Cover for a satellite antenna on the arm of a survey drone. It must let the signal through from above and from the sides, and keep off rain, grit and knocks.

Heights are from the seat on which both antenna and dome stand. The antenna has a foot 38 mm across and 2 high. Above this it tapers from 30 to 28 mm and ends at 34. The seat is a ring 56 mm across. Four screws of 2.2 mm come up through it on a radius of 25.5, at 45° to the arm, and reach 4.5 mm above the seat. Round each screw a 7 mm boss of the seat stands 1 mm out of the ring. Nothing else is near.

Its own weight in a hard landing, three times normal, is the only load we can name. Number needed: 200 a year.

Metal or carbon would block the signal, so the dome is PA12, printed in powder on its rim, with the open side letting the powder out.

It is 41 mm high. The roof is 1.6 mm thick and the side thins from 2.5 mm above the rim to about 1.9 at the top, which keeps little material in the signal's way. Inside, 5.4 mm stay free above the antenna and at least 3 round its foot, so a knock that dents the shell doesn't reach it.

The side leans in toward the top, and a 2.5 mm radius rounds the edge, where the wall is thinnest at 1.4 mm. At the bottom a rim 6 mm high widens to the seat's 56 mm. Four 7 mm bosses stand 1 mm out of it, over those of the seat, and have pilot holes of 1.7, 5.3 mm deep: the screws form their own thread over 4.5 mm and don't bottom. The holes are blind, so no water enters along them. Between a bare rim and the seat, though, rain would creep in from screw to screw. So the dome is bedded in neutral silicone: a 1 mm bead goes round the rim on the 2.1 mm of flat inside the pilot holes, and the screws are driven while it is wet. To reach the antenna later, take out the screws, run a thin blade through the joint, and lay a new bead on clean faces.

CAD program (build123d, mm):

```python
"""Dome."""

import math
from build123d import *

DOME_D = 56
DOME_Z = 28
DOME_TOP = 69
DOME_SCREW_R = 25.5
PILOT_SMALL = 1.7
ADD = Mode.ADD
CUT = Mode.SUBTRACT


def outline(points, r=0, plane=Plane.XY):
    """A face through points (u, v) or (u, v, corner radius); r rounds the other corners."""
    edges, ends = [], []
    for k, point in enumerate(points):
        before, here, after = (Vector(p[0], p[1]) for p in (points[k - 1], point, points[(k + 1) % len(points)]))
        radius, a, b = point[2] if len(point) > 2 else r, (before - here).normalized(), (after - here).normalized()
        half = math.radians(a.get_angle(b)) / 2
        leg = radius / math.tan(half)
        ends.append((here + a * leg, here + (a + b).normalized() * (radius / math.sin(half) - radius) if radius else None, here + b * leg))
    for (start, middle, end), following in zip(ends, ends[1:] + ends[:1]):
        if middle is not None:
            edges.append(Edge.make_three_point_arc(start, middle, end))
        if (following[0] - end).length > 1e-6:
            edges.append(Edge.make_line(end, following[0]))
    return plane.location * Face(Wire(edges))


def rods(d, spans, mode=ADD):
    """Round bosses or holes, each from one point to another."""
    add([Solid.make_cylinder(d / 2, (Vector(b) - Vector(a)).length, Plane(a, z_dir=Vector(b) - Vector(a))) for a, b in spans], mode=mode)


def posts(d, spots, z0, z1, mode=ADD):
    """Upright bosses or holes."""
    rods(d, [((x, y, z0), (x, y, z1)) for x, y in spots], mode)


def spun(profile, axis=Axis.Z, mode=ADD):
    """A revolved feature from its profile of (radius, station) or (radius, station, corner radius)."""
    face = outline(profile, plane=Plane.XZ) if axis == Axis.Z else outline([(s, r, *rest) for r, s, *rest in profile])
    add(Solid.revolve(face, 360, axis), mode=mode)


def polar(r, count, start=0):
    return [(r * math.cos(a), r * math.sin(a)) for a in (math.radians(start + 360 * k / count) for k in range(count))]


height = DOME_TOP - DOME_Z
with BuildPart() as dome:  # its rim is bedded on the seat in silicone, inside the screws
    spun([(0, height), (21.5, height, 2.5), (25, 7), (DOME_D / 2, 6, 1), (DOME_D / 2, 0), (22.5, 0), (22.5, 7), (19.8, height - 1.6), (0, height - 1.6)])
    posts(7, polar(DOME_SCREW_R, 4, 45), 0, 6.5)
    posts(PILOT_SMALL, polar(DOME_SCREW_R, 4, 45), 0, 5.3, CUT)

result = dome.part
```
